- Upper corner cover of a robot, z 218 to 285; 400 a year. Datum: the corner's centre; x to the side, y to the end, z from the floor.
- It must draw out diagonally under a bumper at z 286.
- It lies on a flange at z 218; laser beams pass below.
- M4 threads at (−137, −50) and (−117, −50). Fixed pegs at (−14, −197) and (−14, −177): 5 mm shank, 9 mm head, underside z 221.
- Hatch faces at x 23 and y 26, ending at y −210 and x −156.
- Signal lights, lens 32 x 60 mm, standing at z 221: at x −103 in the end face and y −125 in the side face. Each is held from below by two M3 screws, 18 apart and 13 behind that face.
- Stop button, 22 mm thread, z 256, facing 45° outward beside the side hatch; 100 N slaps.
- A 90 mm wide button panel stands across the corner, 24 from the datum, on two M3 screws from below, 44 apart and 17 behind its front.

Sliding out diagonally decides the fixing. Two slots in the floor run along the diagonal and open at its edges, one inward and one beside the side hatch, so they slip under the peg heads with 0.3 mm play. Two M4 screws near the end hatch then lock the cover.

It is moulded in ABS with 3 mm walls and a 53 mm corner radius. The floor closes the scan slot from above and carries lights and button panel. The walls lean out by 1° toward the open top.

The openings for both lights and for the panel run up through the rim and widen with the same 1°, so they need no slides. The panel's opening is 86 mm wide and hides the plate's edges. Only the 22.3 mm stop button hole lies across the mould's draw, and it is drilled afterwards.

The button sits on the facet beside the side hatch. There the wall turns in by 17 mm and backs the facet against slaps.

CAD program (CadQuery, mm):

```python
"""Panel cover."""

import math
import cadquery as cq

CEILING_Z = 218
COVER_TOP = 285  # covers and hatches slide out under the bumpers
CORNER_X = 377
CORNER_Y = 597
END_HALF, SIDE_HALF = 222, 388  # half lengths of the robot's end and side between its corners, the ears, which step out at 45 degrees
DRAFT = 1
COVER_WALL = 3
SEAM = 2
COVER_R = 53
HATCH_X, HATCH_Y = 400, 623
SLOT_X, SLOT_Y = 380, 564  # the back of the scan slot
SLOT_CORNER = ((277, SLOT_Y + 2), (SLOT_X + 2, 436))  # the slot's back crosses the corner between these points
COVER_FLANGE, COVER_RETURN = 32, 14  # the return wall backs the stop button
PEG_PLAY = 0.3  # a corner cover slides under the heads of two shoulder screws
HATCH_T = 2
LIGHT_W = 32
LIGHT_R = 5
LIGHT_D = 20
LIGHT_SCREW_PITCH = 18
END_LIGHT_U = -103
SIDE_LIGHT_V = -125
STOP_Z, STOP_HOLE = 256, 22.3
PANEL_OUT = 24
PANEL_W = 90
PANEL_SILL = 226
PANEL_FOOT = 26
BUTTON_PITCH = 22
BEAM_X = 186  # in the middle of a Euro pallet's openings, EN 13698-1
WALL_T = 6
WALL_IN = BEAM_X - WALL_T / 2
WALL_HALF = SLOT_Y - HATCH_T
LUG = 30
LUG_L = 90
LUG_COVER = (12, 32)
CLEAR = {3: 3.4, 4: 4.5, 5: 5.5, 6: 6.6, 8: 9, 10: 11, 12: 13.5}
SHOULDER = {3: (4, 10, 7, 7, 3), 4: (5, 6, 8, 9, 4)}  # shoulder screws by thread: shoulder, its length, thread length, head, its height
SIDES = (1, -1)  # left, right


def tan(degrees):
    return math.tan(math.radians(degrees))


def outline(points):
    """A sketch through corners (x, y) or (x, y, radius)."""
    flat = [p[:2] for p in points]
    sketch = cq.Sketch().polygon([*flat, flat[0]])
    for x, y, radius in (p for p in points if len(p) > 2 and p[2]):
        sketch = sketch.vertices(cq.selectors.NearestToPointSelector((x, y, 0))).fillet(radius).reset()
    return sketch


def shifted(points, by):
    """A closed line of corners moved to its left, with its radii kept concentric."""
    moved = []
    for k, p in enumerate(points):
        here = cq.Vector(*p[:2])
        before = (here - cq.Vector(*points[k - 1][:2])).normalized()
        after = (cq.Vector(*points[(k + 1) % len(points)][:2]) - here).normalized()
        spot = here + cq.Vector(0, 0, 1).cross(before + after) * (by / (1 + before.dot(after)))
        moved.append((spot.x, spot.y, *[max(r - math.copysign(1, before.cross(after).z) * by, 0) for r in p[2:]]))
    return moved


def drafted(points, z0, z1, inset0, inset1):
    """A solid between two heights over an anticlockwise outline, drawn in by so much at each."""
    low, high = [outline(shifted(points, by)).moved(cq.Location((0, 0, z))) for z, by in ((z0, inset0), (z1, inset1))]
    return cq.Workplane("XY").placeSketch(low, high).loft(ruled=True)


SEAM_U, SEAM_V = END_HALF + SEAM - CORNER_X, SIDE_HALF + SEAM - CORNER_Y
END_LUG = (WALL_IN + LUG_L / 2, WALL_HALF - LUG / 2)
SIDE_LUG = (SLOT_X - HATCH_T - LUG / 2, SIDE_HALF)
COVER_SCREWS = [(END_LUG[0] + t - CORNER_X, END_LUG[1] - CORNER_Y) for t in LUG_COVER]  # reached from an end hatch
COVER_PEGS = [(SIDE_LUG[0] - CORNER_X, SIDE_LUG[1] + t - CORNER_Y) for t in LUG_COVER]
FACET = CORNER_X + COVER_R - HATCH_X
STOP_PLACE = cq.Plane(origin=(COVER_R - FACET / 2, SEAM_V + FACET / 2, 0), xDir=(1, 1, 0), normal=(1, -1, 0))
PANEL_SCREWS = [(side * BUTTON_PITCH, PANEL_OUT + 9 - PANEL_FOOT) for side in SIDES]
LIGHT_SCREWS = [(side * LIGHT_SCREW_PITCH / 2, 7 - LIGHT_D) for side in SIDES]


def corner_plan(radius, past=0):
    """An ear of the body from seam to seam, with the facets that lead to the hatches; it may run on past the seams."""
    u, v = HATCH_X - CORNER_X, HATCH_Y - CORNER_Y
    return [(SEAM_U - past, SEAM_V - past), (u - past, SEAM_V - past), (radius, SEAM_V + radius - u, 5), (radius, radius, radius),
            (SEAM_U + radius - v, radius, 5), (SEAM_U - past, v - past)]


def slot_plan(past=0):
    (u0, v0), (u1, v1) = [(x - CORNER_X, y - CORNER_Y) for x, y in SLOT_CORNER]
    return [(SEAM_U - past, SEAM_V - past), (u1, SEAM_V - past), (u1, v1, 8), (u0, v0, 8), (SEAM_U - past, v0)]


def cover_body(wall=0):
    """An upper corner cover as a solid, or the room in it; the slot's ceiling is z = 0."""
    high, plan = COVER_TOP - CEILING_Z + wall, corner_plan(COVER_R, -1)
    if wall:
        (u, v), open_plan = plan[1], corner_plan(COVER_R, 4 * wall)
        plan = [open_plan[0], (u - COVER_RETURN, open_plan[0][1]), (u - COVER_RETURN, v), (u, v), *open_plan[2:]]
    return drafted(plan, wall, high, wall - wall * tan(DRAFT), wall - high * tan(DRAFT))


def notch(width, sill, radius):
    """An opening from a sill up through a cover's rim."""
    high = COVER_TOP - CEILING_Z + 1
    top = width / 2 + (high - sill) * tan(DRAFT)
    return outline([(width / 2, sill, radius), (top, high), (-top, high), (-width / 2, sill, radius)])


def floor_holes(places, d):
    """Drills through a cover's floor."""
    return cq.Workplane("XY").pushPoints(places).circle(d / 2).extrude(2 * COVER_WALL, both=True)


behind_the_flange = (
    cq.Workplane("XY")
    .placeSketch(outline(shifted(slot_plan(2 * COVER_FLANGE), COVER_FLANGE)))
    .extrude(2 * COVER_WALL, both=True)
)

cover = (
    cover_body()
    .cut(cover_body(COVER_WALL))
    .cut(behind_the_flange)
    .cut(floor_holes(COVER_SCREWS, CLEAR[4]))
)

for width, z in ((CLEAR[5], 0), (SHOULDER[4][3] + 1.5, COVER_WALL - PEG_PLAY)):
    slots = (
        cq.Workplane("XY", origin=(0, 0, z))
        .pushPoints([(u - COVER_FLANGE, v - COVER_FLANGE) for u, v in COVER_PEGS])
        .slot2D(2 * math.hypot(COVER_FLANGE, COVER_FLANGE) + width, width, 45)
        .extrude(COVER_WALL)
    )
    cover = cover.cut(slots)

# each light looks along its +y
light = (
    cq.Workplane("XZ")
    .placeSketch(notch(LIGHT_W + 0.6, COVER_WALL + 0.7, LIGHT_R))
    .extrude(2 * COVER_WALL, both=True)
    .union(floor_holes(LIGHT_SCREWS, CLEAR[3]))
)
cover = cover.cut(light.translate((END_LIGHT_U, COVER_R, 0)))
cover = cover.cut(light.rotate((0, 0, 0), (0, 0, 1), -90).translate((COVER_R, SIDE_LIGHT_V, 0)))

panel = (
    cq.Workplane("XZ")
    .placeSketch(notch(PANEL_W - 4, PANEL_SILL - CEILING_Z, LIGHT_R))
    .extrude(-2 * COVER_R)
    .union(floor_holes(PANEL_SCREWS, CLEAR[3]))
)
cover = cover.cut(panel.rotate((0, 0, 0), (0, 0, 1), -45))

stop = (
    cq.Workplane(STOP_PLACE)
    .transformed(rotate=(DRAFT, 0, 0))
    .moveTo(0, STOP_Z - CEILING_Z)
    .circle(STOP_HOLE / 2)
    .extrude(2 * COVER_WALL, both=True)
)

result = cover.cut(stop)
```
